This cover closes the underside of a small servo and holds its circuit board in place. Heights are from the servo's base, x from its middle toward the cable end.

- Mates at height 6.8 with a case 40.4 × 19.9 mm outside, end walls 1.0 and side walls 1.1 thick; must be located on it sideways.
- Passes a 40.5 × 20 mm window.
- Four 1.7 mm screws, heads 3.0 × 1.3 mm, enter from below at x ±18.2, y ±8; no head may stand out of the base.
- A 17 mm motor at x −9.6 hangs down to 4.1, its end boss to 2.9 and solder tags to 2.1.
- The board's underside is at 10.6, 17.4 mm wide; ledges above it at x 1.4 and 14.9. Keep it from dropping, without clamping it.
- A rubber cable boot fills a 6.0 × 3.7 mm opening in the +x wall, centred at 5.7, shared with the case above.
- 200,000 a year.

The motor tags leave 2.1 mm above the base, so the floor is 1.3 mm thick and clears them by 0.8 mm. The cover is a tray moulded in glass-filled nylon, parted at its rim, with 1° of draft.

At 40.2 × 19.7 mm its rim sits 0.1 mm inside the case above, so a small mismatch does not widen the body. Four tongues rise 0.9 mm past the rim, just inside the case's end walls, and locate it lengthwise.

The screw heads sit in open corner recesses 1.8 mm deep, which leaves them 0.5 mm inside the base. Columns round the screws carry the clamping force up to the rim.

Four posts under the board's ledges end at 10.4, 0.2 mm below the board, so they catch it without bending it. Their outer faces lie just inside the case's side walls and locate the cover across. The sprue enters in a dimple in the middle of the underside, where its stub stays below the surface. The lower edges are bevelled 1.5 mm.

CAD program (FreeCAD, mm):

```python
"""Bottom cover."""

import math
import FreeCAD as App
import Part
from FreeCAD import Vector

CORNER_R = 1.0
COVER_L, COVER_W = 40.2, 19.7
LOWER_SEAM = 6.8
DRAFT = 0.5
COVER_DRAFT = 1.0
STEP_DRAFT = 2.0
WALL = 1.2
SIDE_WALL = 1.1
END_WALL = 1.0
FLOOR = 1.3
RIB = 0.9
RIB_ROOT = 1.1
LIP_H = 0.9
TONGUE_PITCH = 10.4
BEVEL, DIMPLE_D, DIMPLE_H = 1.5, 2.4, 0.3
GATE_D = 1.4
SCREW_L, SCREW_W, SCREW_SEAT, SCREW_RECESS_R = 36.4, 16.0, 1.8, 2.0
SCREW_CLEAR = 1.9
COLUMN_R = 1.85
BOARD_Z = 10.6
BOARD_PLAY = 0.2
LEDGE_XS = (1.4, 14.9)
BOARD_POST_W = 1.5
BOOT_Z, NOTCH_W, NOTCH_H = 5.7, 6.0, 3.7
SCREWS = [(i * SCREW_L / 2, j * SCREW_W / 2) for i in (-1, 1) for j in (-1, 1)]


def rectangle(center, length, width, corner_r=0.0):
    """Level rectangular wire around its center, with rounded corners if corner_r is given."""
    dx, dy = length / 2 - corner_r, width / 2 - corner_r
    corners = [center + Vector(i * dx, j * dy, 0) for i, j in ((1, 1), (-1, 1), (-1, -1), (1, -1))]
    if not corner_r:
        return Part.makePolygon(corners + corners[:1])
    edges = []
    for n, corner in enumerate(corners):
        arc = Part.makeCircle(corner_r, corner, Vector(0, 0, 1), 90 * n, 90 * (n + 1))
        out = (Vector(0, 1, 0), Vector(-1, 0, 0), Vector(0, -1, 0), Vector(1, 0, 0))[n] * corner_r
        edges += [arc, Part.makeLine(corner + out, corners[(n + 1) % 4] + out)]
    return Part.Wire(edges)


def extrude_drafted(center, length, width, amount, angle, corner_r=0.0):
    """Extrudes a level rectangle up or down, narrowing by the draft angle."""
    inset = abs(amount) * math.tan(math.radians(angle))
    near = rectangle(center, length, width, corner_r)
    far = rectangle(center + Vector(0, 0, amount), length - 2 * inset, width - 2 * inset,
                    corner_r - inset if corner_r else 0.0)
    return Part.makeLoft([near, far], True, True)


def edges_at(shape, z):
    return [e for e in shape.Edges if abs(e.CenterOfMass.z - z) < 1e-3]


room_l, room_w = COVER_L - 2 * END_WALL, COVER_W - 2 * SIDE_WALL
lean = LOWER_SEAM * math.tan(math.radians(COVER_DRAFT))
cover = extrude_drafted(Vector(0, 0, LOWER_SEAM), COVER_L, COVER_W, -LOWER_SEAM, COVER_DRAFT, CORNER_R)
for edge, turn in ((COVER_W / 2 - lean, 0), (COVER_L / 2 - lean, 90)):
    points = [Vector(-COVER_L / 2, y, z)
              for y, z in ((edge - BEVEL, 0), (edge + 1, 0), (edge + 1, BEVEL + 1), (edge - BEVEL, 0))]
    wedge = Part.Face(Part.makePolygon(points)).extrude(Vector(COVER_L, 0, 0))
    for angle in (turn, turn + 180):
        cover = cover.cut(wedge.rotated(Vector(0, 0, 0), Vector(0, 0, 1), angle))

# Hollow, with the screw columns left standing
room = extrude_drafted(Vector(0, 0, LOWER_SEAM), room_l, room_w, FLOOR - LOWER_SEAM, COVER_DRAFT)
room = room.makeFillet(WALL, edges_at(room, FLOOR))
for x, y in SCREWS:
    base = Vector(x, y, FLOOR)
    room = room.cut(Part.makeCone(COLUMN_R + 0.15, COLUMN_R, LOWER_SEAM - FLOOR, base))
    room = room.cut(Part.makeCone(SCREW_RECESS_R + WALL, SCREW_RECESS_R + WALL - 0.1, SCREW_SEAT, base))
cover = cover.cut(room).removeSplitter()

# Posts that keep the board under its ledges, and tongues that enter the middle case
posts = []
for side in (-1, 1):
    for x in LEDGE_XS:
        center = Vector(x, side * (room_w / 2 + 0.1 - BOARD_POST_W / 2), FLOOR)
        post = extrude_drafted(center, RIB_ROOT, BOARD_POST_W, BOARD_Z - BOARD_PLAY - FLOOR, DRAFT)
        posts.append(post.makeChamfer(0.2, edges_at(post, BOARD_Z - BOARD_PLAY)))
    for end in (-1, 1):
        center = Vector(end * (room_l - RIB) / 2, side * TONGUE_PITCH / 2, FLOOR)
        tongue = extrude_drafted(center, RIB_ROOT, RIB_ROOT, LOWER_SEAM + LIP_H - FLOOR, DRAFT)
        posts.append(tongue.makeChamfer(0.2, edges_at(tongue, LOWER_SEAM + LIP_H)))
cover = cover.multiFuse(posts).removeSplitter()

# Open corner recesses for the screw heads, the gate in its dimple, and the lower part of the boot's notch
for i in (-1, 1):
    for j in (-1, 1):
        center = Vector(i * (SCREW_L / 2 + SCREW_RECESS_R), j * (SCREW_W / 2 + SCREW_RECESS_R), 0)
        cover = cover.cut(extrude_drafted(center, 4 * SCREW_RECESS_R, 4 * SCREW_RECESS_R,
                                          SCREW_SEAT, STEP_DRAFT, SCREW_RECESS_R))
for x, y in SCREWS:
    cover = cover.cut(Part.makeCylinder(SCREW_CLEAR / 2, LOWER_SEAM, Vector(x, y, 0)))
cover = cover.cut(Part.makeCone(DIMPLE_D / 2, DIMPLE_D / 2 - DIMPLE_H, DIMPLE_H))
cover = cover.fuse(Part.makeCylinder(GATE_D / 2, DIMPLE_H, Vector(0, 0, DIMPLE_H / 2)))
cover = cover.cut(Part.makeBox(3 * WALL, NOTCH_W, NOTCH_H,
                               Vector(COVER_L / 2 - 1.5 * WALL, -NOTCH_W / 2, BOOT_Z - NOTCH_H / 2)))

result = cover.removeSplitter()
Part.show(result)
```
